All cables of a robot arm end at a box on its base. This panel closes the box and holds the connectors.
- Box mouth: 220 wide and 140 high overall, with four tapped M6 at 200 x 120. Its rim is 12 wide, with inner corners of 22 mm radius.
- One connector with a flange of 140 x 44, a body needing an opening of 112 x 36, and four M4 screws at 130 x 32.
- Two connectors with flanges of 93 x 44, openings of 60 x 36, and four M4 screws at 83 x 32.
- Connector flanges are 5 thick. They are fitted from outside, and nobody can reach behind with a spanner.
- Users lock and unlock the plugs with levers, by hand.
- The long connector and one short one carry 400 V motor power. The box has an M6 earth screw inside.
- Dry, dusty hall.
- 300 a year, at low cost.

End to end the three connectors need 326 mm, and upright the long one would take the whole height, rim included. So I lay them in two rows. The long one lies below, 32 mm under the plate's centre. The two short ones lie above, 28 mm over it and 50 mm to either side. Their flanges are 7 mm apart and stay clear of the corner screws, and 24 mm of sheet remains between the rows of openings.

A flat plate with windows is laser work, and a new connector layout then needs only a new cutting file. I take 4 mm mild steel. It is stiff enough for the levers, and it gives an M4 thread nearly six turns. The twelve connector holes are therefore drilled and tapped in the sheet itself, which does away with nuts that nobody could hold. The four M6 holes are plain clearance holes. The corners have a 10 mm radius, and the plate is painted black.

The paint keeps the plate from a sure contact with the box, so without an earth point of its own a loose 400 V wire could make it live. It therefore has a tapped M5 hole 2 mm under its centre, midway between the rows of openings, and a spot 15 mm wide round it on the back is masked from the paint. An earth lead of 4 mm² goes from there to the earth screw in the box. Both its ends are screwed on before the plate closes the box, so it needs the slack for that.

CAD program (CadQuery, mm):

```python
"""Connector plate, seen from outside: x runs across and y up. Its back is at z = 0, and its centre at (0, 90)."""

import cadquery as cq

CLEAR = {6: 6.6}  # ISO 273
BOX = dict(wide=220, low=20, high=160, sheet=4)
BOX_MID = (0, (BOX["low"] + BOX["high"]) / 2)
SIZE_24 = dict(window=(36, 112), pitch=(32, 130))
SIZE_10 = dict(window=(36, 60), pitch=(32, 83))
CONNECTOR = dict(spots=[(SIZE_24, (0, 58)), (SIZE_10, (-50, 118)), (SIZE_10, (50, 118))], screw=4)
PLATE_EARTH = dict(at=(0, 88), screw=5)  # for the earth lead; a spot 15 wide round it on the back is left unpainted

plate = (
    cq.Workplane("XY", origin=(*BOX_MID, 0))
    .rect(BOX["wide"], BOX["high"] - BOX["low"])
    .extrude(BOX["sheet"])
    .edges("|Z")
    .fillet(10)
)

screws = (
    cq.Workplane("XY", origin=(*BOX_MID, 0))
    .rarray(BOX["wide"] - 20, BOX["high"] - BOX["low"] - 20, 2, 2)
    .circle(CLEAR[6] / 2)
    .extrude(BOX["sheet"])
)
plate = plate.cut(screws)

for size, at in CONNECTOR["spots"]:
    high, wide = size["window"]
    up, across = size["pitch"]
    centre = cq.Workplane("XY", origin=(*at, 0))
    window = centre.rect(wide, high).extrude(BOX["sheet"]).edges("|Z").fillet(3)
    # threads at their major diameter
    threads = centre.rarray(across, up, 2, 2).circle(CONNECTOR["screw"] / 2).extrude(BOX["sheet"])
    plate = plate.cut(window).cut(threads)

earth = (
    cq.Workplane("XY", origin=(*PLATE_EARTH["at"], 0))
    .circle(PLATE_EARTH["screw"] / 2)
    .extrude(BOX["sheet"])
)

result = plate.cut(earth)
```
